One end of a storage cabinet is closed by a skirt panel that also carries the main switch; the yearly need is 40. Heights are from the floor, other distances from the middle of that end toward the front. The panel covers 911.5 mm each way, from 70 to 1,280 high, and is backed by 40 mm high steel tubes centred at 210 and 1,260. At 590 a control box has its mouth, 416 wide and from 240 to 1,080 high, which must stay reachable behind a door of 480 x 910 centred at 660 high. The door's hinges are welded on at 837, at heights of 310 and 1,010, and an M12 sensor at 590 and 1,100 watches it. At 150 come a 22 mm stop button, 1,000 high, and the switch, 800 high: its body is 76 x 100, under a 104 x 128 flange with M4 threads 90 x 114 apart.

All of this is a matter of holes in the right places, so the part is one flat sheet of 1.5 mm DC01, 1,823 x 1,210, laser cut in a single run. The tubes welded behind it keep it flat.

The door opening is 420 x 850. It clears the control box's mouth by 2 mm at the sides and 5 mm above and below, and its lower edge stays 5 mm above the bottom tube. The door overlaps it by 30 mm all round, and the 12.5 mm hole for the sensor sits in the middle of that overlap, where the closed door covers it.

Two 5 mm holes behind the hinges let them be plug welded from inside, so no weld shows on the face. But the strip that carries the hinges, between the door opening and the front edge, is too weak alone: it is 111.5 mm wide and runs 1,010 mm from tube to tube. Open at a right angle, the door of about 5.5 kg pulls its upper hinge outward with 20 N and bends the bare strip about 4 mm; someone leaning on the door's edge with 100 N makes that nearly 20 mm. So the designer of the tubes behind the panel is asked for an upright one of 20 x 20 x 1.5 mm, 1,010 mm long, centred at 820 and welded to the panel and to both tubes. It is about 200 times as stiff as the strip, and keeps the bend under 1 mm even with someone leaning on the door. The panel leaves room for it: it stands 10 mm from the door opening and 4.5 mm clear of the hinges' weld holes, which a torch still reaches from the front edge's side. The stop button gets the standard 22.5 mm hole. The switch drops in from outside through 78 x 102, 1 mm clear all round, and its flange hides the edge; four 4.5 mm holes take its screws from inside, out of a passer-by's reach.

The part in build123d (millimetres):

```python
"""Isolator panel, seen from outside: x counts from its middle toward the rear, so places toward the front are negative;
y counts from its mid-height, 675 above the floor, and z = 0 is its inner face."""

from build123d import *

POST = 50
INNER_Y = 355
OUTER_Y = 825
RACK_Y = (INNER_Y + OUTER_Y) / 2
FACE_Y = OUTER_Y + POST / 2
BASE_Z = 70
SKIRT_TOP = 1280
SKIRT_T = 1.5
RAIL_W = 60
DOOR_W = 480
DOOR_H = 910
DOOR_LAP = 30
DOOR_Z = 660
HINGE_Z = 330
HINGE_D = 14
HINGE_L = 40
HINGE_Y = -RACK_Y - (DOOR_W + HINGE_D) / 2
STOP_AT = (-150, 1000)  # the stop button's x, and its height above the floor
ISOLATOR_AT = (-150, 800)
ISOLATOR = (76, 100, 70)
ISOLATOR_SCREWS = (90, 114)
SKIRT_Y = FACE_Y + RAIL_W
SKIRT_H, SKIRT_MID = SKIRT_TOP - BASE_Z, (SKIRT_TOP + BASE_Z) / 2
CLEAR = {3: 3.4, 4: 4.5, 5: 5.5, 6: 6.6, 8: 9, 10: 11, 12: 13.5}
SIDES = (-1, 1)


def grid(a, b):
    """The four corners of a centred pattern a by b."""
    return [(i * a / 2, j * b / 2) for i in SIDES for j in SIDES]


HINGES = [(DOOR_Z + s * HINGE_Z, s) for s in SIDES]  # the two pins point toward each other, so the door can't be lifted off
DOOR_SWITCH_Z = DOOR_Z + DOOR_H / 2 - DOOR_LAP / 2
isolator = True

with BuildPart() as panel:
    with BuildSketch():
        Rectangle(2 * (SKIRT_Y + SKIRT_T), SKIRT_H)
        with Locations((-RACK_Y, DOOR_Z - SKIRT_MID)):
            RectangleRounded(DOOR_W - 2 * DOOR_LAP, DOOR_H - 2 * DOOR_LAP, 8, mode=Mode.SUBTRACT)
        with Locations((-RACK_Y, DOOR_SWITCH_Z - SKIRT_MID)):
            Circle(6.25, mode=Mode.SUBTRACT)
        with Locations(*[(HINGE_Y, z + s * HINGE_L / 2 - SKIRT_MID) for z, s in HINGES]):
            Circle(2.5, mode=Mode.SUBTRACT)  # the hinges are plug welded from behind
        with Locations((STOP_AT[0], STOP_AT[1] - SKIRT_MID)):
            Circle(11.25, mode=Mode.SUBTRACT)  # 22 mm control unit, IEC 60947-5-1
        if isolator:
            with Locations((ISOLATOR_AT[0], ISOLATOR_AT[1] - SKIRT_MID)):
                RectangleRounded(ISOLATOR[0] + 2, ISOLATOR[1] + 2, 3, mode=Mode.SUBTRACT)
                with Locations(*grid(*ISOLATOR_SCREWS)):
                    Circle(CLEAR[4] / 2, mode=Mode.SUBTRACT)
    extrude(amount=SKIRT_T)

result = panel.part
```
